At each end of the drone's sliding spray pipe we need an adapter, the same part at both ends: 200 a year.

The pipe is stainless, 14 mm outside and 7 inside. From its end face it has a plain 12 mm pilot for 4 mm, then M14 x 1.5, full from 5 mm to 17 mm; beyond that it is plain. In front, the adapter carries a flat-faced spray nozzle, held by an M18 x 1.5 nut with 10 mm of depth. At the rear it takes a flat-faced hose end with an M18 x 1.5 swivel nut, also 10 deep. That end travels inside a 35 mm bore.

Water is at 200 bar and 15 l/min. Both joints must stay tight without relying on the threads, and it has to be possible to hold the adapter while the nut is turned.

Stainless 304, like the pipe, stands the water, and the part is round, so it is turned: 20 mm across and 30 long, which passes the 35 mm bore easily.

Both joints seal on faces. Each has a seat 10.2 mm across and 1.15 deep for a 7 x 1.5 O-ring, which is squeezed by 23%. For the pipe to reach its ring, the M14 thread must not stop it first. The socket is 15 mm deep and tapped for 12.75, which is 2.75 past the pipe's full thread, and the pilot enters the untapped rest.

The M18 x 1.5 end is 9 mm long behind a 3 mm relief, so the nuts run right up. The thinnest place under pressure is the seat inside that thread: 20 × (65 + 26)/(65 − 26), about 47 MPa. Through the 6 mm bore the water runs at 9 m/s and loses less than a bar. Two flats, 18 mm apart, take a spanner.

The part in FreeCAD (millimetres):

```python
"""Water coupling. One holds the nozzle, its twin takes the hose; each is set on the tube with a spanner and thread lock, and an O-ring seals each face"""

import FreeCAD as App
import Part
from FreeCAD import Vector

PIPE_D = 14
WET_PITCH = 1.5
PIPE_ENTRY = 15
NOZZLE_THREAD, COUPLING_D, COUPLING_BODY, COUPLING_L, WATER_BORE, SEAL_SEAT_D, SEAL_SEAT_T = 18, 20, 18, 30, 6, 10.2, 1.15  # M18 x 1.5 nozzle thread
COUPLING_FLATS, COUPLING_FLAT_L = 18, 8
SIDES = (1, -1)


def block(xs, ys, zs):
    size = [max(v) - min(v) for v in (xs, ys, zs)]
    return Part.makeBox(*size, Vector(min(xs), min(ys), min(zs)))


def turned(outside, inside):
    """Revolves a profile of (diameter, z), both given from the same end."""
    points = [Vector(0, d / 2, z) for d, z in [*inside, *outside[::-1]]]
    profile = Part.Face(Part.makePolygon([*points, points[0]]))
    return profile.revolve(Vector(0, 0, 0), Vector(0, 0, 1), 360)


COUPLING_RELIEF = (NOZZLE_THREAD - 2.3, COUPLING_BODY, COUPLING_BODY + 3)
COUPLING_OUTSIDE = [(COUPLING_D - 1, 0), (COUPLING_D, 0.5), (COUPLING_D, COUPLING_BODY),
                    (COUPLING_RELIEF[0], COUPLING_RELIEF[1]), (COUPLING_RELIEF[0], COUPLING_RELIEF[2]),
                    (NOZZLE_THREAD, COUPLING_RELIEF[2]), (NOZZLE_THREAD, COUPLING_L - 1), (NOZZLE_THREAD - 2, COUPLING_L)]
COUPLING_THREAD_L = PIPE_ENTRY - 1.5 * WET_PITCH  # the tap's lead lies beside the tube's pilot, so that the tube seats on the O-ring
COUPLING_INSIDE = [(PIPE_D, 0), (PIPE_D, COUPLING_THREAD_L), (PIPE_D - WET_PITCH, COUPLING_THREAD_L), (PIPE_D - WET_PITCH, PIPE_ENTRY), (SEAL_SEAT_D, PIPE_ENTRY), (SEAL_SEAT_D, PIPE_ENTRY + SEAL_SEAT_T),
                   (WATER_BORE, PIPE_ENTRY + SEAL_SEAT_T), (WATER_BORE, COUPLING_L - SEAL_SEAT_T), (SEAL_SEAT_D, COUPLING_L - SEAL_SEAT_T), (SEAL_SEAT_D, COUPLING_L)]

coupling = turned(COUPLING_OUTSIDE, COUPLING_INSIDE)
for y in SIDES:
    coupling = coupling.cut(block((-COUPLING_D, COUPLING_D), (y * COUPLING_FLATS / 2, y * COUPLING_D), (0, COUPLING_FLAT_L)))

result = coupling
Part.show(result)
```
